The tyre gives a 230 g classroom robot its grip on smooth mats and table tops.

Requirements, measured from the middle of the wheel on its axis:
- Rolling diameter 42 mm, since the axle is fixed 21 mm over the floor.
- Seat: a rigid 26 mm rim, 16.4 mm wide. Twelve ribs stand on it to 29 mm diameter, over the middle 13 mm.
- The chassis edge is 10.3 mm inward of the middle and must not be touched.
- Wheel load about 1 N; it should pull about 0.9 N before slipping.
- Stays on the rim without glue, and can be replaced by hand.
- Dusty indoor floors. 4,000 a year.

A load of 1 N hardly presses a solid tyre into the floor, so this one is hollow, with 2.8 mm side walls and a tread 2.7 mm thick at its middle. At 18.6 mm wide it stays 1 mm from the chassis.

The two side walls end in beads of 25.1 mm bore. On the 26 mm rim they stretch by 3.6%, which holds them without glue, and the rim's ribs stand between them. To pass those ribs, a bead stretches by about 16%.

Natural rubber suits this and the moulding. The hollow is 36.4 mm across, so the tyre must stretch by about 45% to peel off its loose core. Two outer plates meet at the middle of the tread, where a fine seam remains.

Twenty wavy grooves, 1.1 mm deep at the middle and about 1.5 mm near the shoulders, give dust somewhere to go. Their halves step at the seam. The tread is crowned by 0.8 mm.

The part in FreeCAD (millimetres):

```python
"""Tyre."""

import math

import FreeCAD as App
import Part
from FreeCAD import Vector

SIDES = (1, -1)  # left, right
WHEEL_D = 42
TYRE_W = 18.6
TYRE_WALL, CROWN, SHOULDER, SEAM_W, SEAM_H = 2.8, 0.8, 3, 0.4, 0.1
LUGS, GROOVE_DEPTH, GROOVE_W, GROOVE_WAVE, GROOVE_STEP = 20, 1.2, 2.4, 1.2, 0.5
TYRE_STRETCH = 0.9  # on the diameter
RIM_D = 26

ORIGIN, X_AXIS, Z_AXIS = Vector(0, 0, 0), Vector(1, 0, 0), Vector(0, 0, 1)


def arc(a, b, c):
    return Part.Arc(a, b, c).toShape()


def tread_groove():
    """One wavy groove across the tread; its halves meet with a step at the seam."""
    r, half = WHEEL_D / 2, TYRE_W / 2
    halves = []
    for s in SIDES:
        sections = []
        for height, width in ((r - 4, GROOVE_W / 2), (r + 0.5, GROOVE_W + 0.2)):
            flanks = []
            for v in (-width / 2, width / 2):
                flanks.append([
                    Vector(height, -s * (v - GROOVE_STEP / 2), 0),
                    Vector(height, -s * (v - GROOVE_WAVE), s * half / 2),
                    Vector(height, -s * (v - GROOVE_STEP), s * (half + 0.5)),
                ])
            a, b = flanks
            sections.append(Part.Wire([
                arc(*a),
                Part.LineSegment(a[2], b[2]).toShape(),
                arc(*b),
                Part.LineSegment(b[0], a[0]).toShape(),
            ]))
        halves.append(Part.makeLoft(sections, True, False))
    groove = halves[0].fuse(halves[1])

    # the carcass is the groove's floor
    floor, run_out = r - GROOVE_DEPTH, r - CROWN - SHOULDER - 1.2
    edges = [arc(Vector(floor - CROWN, 0, SHOULDER - half), Vector(floor, 0, 0), Vector(floor - CROWN, 0, half - SHOULDER))]
    radius = 1.6 * SHOULDER
    for s in SIDES:
        start = Vector(floor - CROWN, 0, s * (half - SHOULDER))
        end = Vector(run_out, 0, s * (half + 0.3))
        chord = end - start
        sagitta = radius - math.sqrt(radius**2 - (chord.Length / 2) ** 2)
        outward = Vector(s * chord.z, 0, -s * chord.x).normalize()
        edges.append(arc(start, (start + end) * 0.5 + outward * sagitta, end))
    edges += Part.makePolygon([
        Vector(run_out, 0, half + 0.3),
        Vector(run_out, 0, TYRE_W),
        Vector(0, 0, TYRE_W),
        Vector(0, 0, -TYRE_W),
        Vector(run_out, 0, -TYRE_W),
        Vector(run_out, 0, -half - 0.3),
    ]).Edges
    carcass = Part.Face(Part.Wire(edges)).revolve(ORIGIN, Z_AXIS, 360)
    # half a turn keeps the closing edge of the revolve out of the groove
    return groove.cut(carcass.rotated(ORIGIN, Z_AXIS, 180))


def tyre_room():
    """The section of the hollow inside the tyre."""
    x, z = WHEEL_D / 2 - TYRE_WALL, TYRE_W / 2 - TYRE_WALL
    cx, cz = x - SHOULDER, z - SHOULDER
    d = SHOULDER * math.sqrt(0.5)
    return Part.Face(Part.Wire([
        Part.LineSegment(Vector(0, 0, -z), Vector(cx, 0, -z)).toShape(),
        arc(Vector(cx, 0, -z), Vector(cx + d, 0, -cz - d), Vector(x, 0, -cz)),
        Part.LineSegment(Vector(x, 0, -cz), Vector(x, 0, cz)).toShape(),
        arc(Vector(x, 0, cz), Vector(cx + d, 0, cz + d), Vector(cx, 0, z)),
        Part.LineSegment(Vector(cx, 0, z), Vector(0, 0, z)).toShape(),
        Part.LineSegment(Vector(0, 0, z), Vector(0, 0, -z)).toShape(),
    ]))


r, half, bead = WHEEL_D / 2 - SEAM_H, TYRE_W / 2, (RIM_D - TYRE_STRETCH) / 2
groove, room = tread_groove(), tyre_room()

# half the section, with the shoulder rounded between the crown and the side
crown_r = (half**2 + CROWN**2) / (2 * CROWN)
crown_x = r - crown_r
shoulder_z = half - SHOULDER
shoulder_x = crown_x + math.sqrt((crown_r - SHOULDER) ** 2 - shoulder_z**2)
angle = math.atan2(shoulder_z, shoulder_x - crown_x)


def on_crown(a):
    return Vector(crown_x + crown_r * math.cos(a), 0, crown_r * math.sin(a))


mid = (angle + math.pi / 2) / 2
shoulder_mid = Vector(shoulder_x + SHOULDER * math.cos(mid), 0, shoulder_z + SHOULDER * math.sin(mid))
shoulder_end = Vector(shoulder_x, 0, half)
section = Part.Face(Part.Wire([
    arc(Vector(r, 0, 0), on_crown(angle / 2), on_crown(angle)),
    arc(on_crown(angle), shoulder_mid, shoulder_end),
] + Part.makePolygon([
    shoulder_end,
    Vector(bead + 0.4, 0, half),
    Vector(bead, 0, half - 0.4),
    Vector(bead, 0, 0),
    Vector(r, 0, 0),
]).Edges))

# turned by 2 degrees, the closing edge of each half runs inside a groove
side = section.revolve(ORIGIN, Z_AXIS, 360).rotated(ORIGIN, Z_AXIS, 2)
other_side = side.rotated(ORIGIN, X_AXIS, 180)
seam = Part.makeCylinder(r + SEAM_H, SEAM_W, Vector(0, 0, -SEAM_W / 2))  # the seam round the middle
tyre = side.multiFuse([other_side, seam])
tyre = tyre.cut(room.revolve(ORIGIN, Z_AXIS, 360))
tyre = tyre.cut([groove.rotated(ORIGIN, Z_AXIS, i * 360 / LUGS) for i in range(LUGS)])

result = tyre
Part.show(result)
```
